This bracket ties together the two motors of a gimbal's camera head, at right angles. Take the crossing of the yaw and roll axes as origin, x to the side and y forward. The roll motor's face lies at y = -29.2, centred on x = 0, with M2.5 threads 16 mm apart across x. The pitch motor's face lies at x = 25, centred on y = 6.7, with threads 19 mm apart along y.

Both motors are 28 mm across and extend away from the origin. From each face a 7 mm bearing ring stands out 0.8 mm and can serve to centre the motor, and a 3 mm shaft passes through. Inside, a fixed arm comes to y = -26.6 and the camera's hub to x = 22.4, and both move past the bracket. A hard landing puts 26 N, from any direction, on the camera carrier at x = -16, y = 6.7. The order is 1,200 a year.

The hub and the fixed arm leave 2.6 mm in front of each motor. I use a 2.3 mm web and keep 0.3 mm of running gap. It is an L, 10 mm wide, profiled from 7075-T6 plate.

The weak place is the web beside the roll motor. A level 26 N, aslant between sideways and fore-and-aft, acts 48 mm away: 1,250 N·mm on 10 × 2.3² / 6 = 8.8 mm³ is 142 MPa. At that motor's countersunk screw hole nearer the corner the lever is 42 mm, but the hole weakens the web and the stress reaches about 225 MPa. The pitch motor's side comes close to this. 7075-T6 yields at about 500 MPa, so both hold. The corner between the motors has room outside the web, so there I add two 2 mm ribs with a 6 mm groove between them, cut with a T-slot cutter. Six 2 mm holes pass through the ribs.

Bores of 7.1 mm take the protruding bearing rings and centre the motors. The M2.5 screws go in from inside, countersunk, because nothing may stand into the running gap. Each end runs 4 mm past its outer screw and has chamfered corners.

CAD program (build123d, mm):

```python
"""Roll arm. The origin lies where the yaw axis crosses the roll axis."""

import math
from build123d import *

PITCH_AHEAD = 6.7  # pitch axis ahead of the yaw axis
ROLL_FACE = 29.2  # roll motor's mounting face behind the yaw axis
PITCH_FACE = 25  # pitch motor's mounting face beside the roll axis
THIN_LEAD_IN = 0.2  # in thin walls
CLEAR = {1.6: 1.8, 2: 2.2, 2.5: 2.7, 3: 3.2}
SINK = 2.24  # ISO 10642 head, in thread diameters
MOTOR_SCREW = 2.5
BASE_HOLES = (19, 16)
ARM_W, GROOVE_W = 10, 6
WEB_T, ROLL_ARM_INSIDE_R, ROLL_ARM_OUTSIDE_R, RIB_BLEND = 2.3, 3, 5, 2.1
RIB_REAR, RIB_SIDE, RIB_START, RIB_END = -32.7, 27.7, 19.3, -11.8
ARM_TIP, ARM_TIP_CHAMFER = 4, 1.5  # beyond the outer screws
RIB_HOLE_D, RIB_HOLE_X, RIB_HOLE_Y, RIB_HOLE_STEP = 2, 26.1, -13.1, 4
RIB_HOLES = [(21.5, -31), (24.9, -29.5)] + [(RIB_HOLE_X, RIB_HOLE_Y - k * RIB_HOLE_STEP) for k in range(4)]
ARM_PILOT_D = 7.1  # takes the 683 bearing's outer ring


def corners(sketch, *points):
    """The sketch's vertices that lie nearest to the given points."""
    return [min(sketch.vertices(), key=lambda v: math.dist((v.X, v.Y), p)) for p in points]


ROLL_TIP = -BASE_HOLES[1] / 2 - ARM_TIP
PITCH_TIP = PITCH_AHEAD + BASE_HOLES[0] / 2 + ARM_TIP
ROLL_ARM_PILOTS = [Plane((0, -ROLL_FACE, 0), z_dir=(0, -1, 0)), Plane((PITCH_FACE, PITCH_AHEAD, 0), z_dir=(1, 0, 0))]
ROLL_ARM_SCREWS = [Plane((x, WEB_T - ROLL_FACE, 0), z_dir=(0, 1, 0)) for x in (-BASE_HOLES[1] / 2, BASE_HOLES[1] / 2)] + [
    Plane((PITCH_FACE - WEB_T, PITCH_AHEAD + y, 0), z_dir=(-1, 0, 0)) for y in (-BASE_HOLES[0] / 2, BASE_HOLES[0] / 2)]


def roll_arm_outline(ribs):
    """Seen from above: the web alone, or with the ribs round its elbow."""
    inside, elbow = (PITCH_FACE - WEB_T, WEB_T - ROLL_FACE), (PITCH_FACE, -ROLL_FACE)
    outer = [(RIB_START, -ROLL_FACE), (RIB_START, RIB_REAR), (RIB_SIDE, RIB_REAR), (RIB_SIDE, RIB_END), (PITCH_FACE, RIB_END)] if ribs else [elbow]
    with BuildSketch(mode=Mode.PRIVATE) as outline:
        Polygon((ROLL_TIP, -ROLL_FACE), *outer, (PITCH_FACE, PITCH_TIP), (inside[0], PITCH_TIP), inside, (ROLL_TIP, inside[1]), align=None)
        fillet(corners(outline, inside), ROLL_ARM_INSIDE_R)
        if ribs:
            fillet(corners(outline, outer[2]), ROLL_ARM_OUTSIDE_R)
            fillet(corners(outline, outer[0], outer[4]), RIB_BLEND)
        else:
            fillet(corners(outline, elbow), ROLL_ARM_INSIDE_R + WEB_T)
    return outline.sketch


with BuildPart() as arm:
    extrude(roll_arm_outline(ribs=True), amount=ARM_W / 2, both=True)
    extrude(roll_arm_outline(ribs=True) - roll_arm_outline(ribs=False), amount=GROOVE_W / 2, both=True, mode=Mode.SUBTRACT)
    tips = arm.edges().filter_by(Axis.Y).group_by(Axis.X)[0] + arm.edges().filter_by(Axis.X).group_by(Axis.Y)[-1]
    chamfer(tips, ARM_TIP_CHAMFER)
    with Locations(*RIB_HOLES):
        Hole(RIB_HOLE_D / 2)
    with Locations(*ROLL_ARM_PILOTS):
        CounterSinkHole(ARM_PILOT_D / 2, ARM_PILOT_D / 2 + THIN_LEAD_IN, WEB_T, 90)
    with Locations(*ROLL_ARM_SCREWS):
        CounterSinkHole(CLEAR[MOTOR_SCREW] / 2, SINK * MOTOR_SCREW / 2, WEB_T, 90)

result = arm.part
```
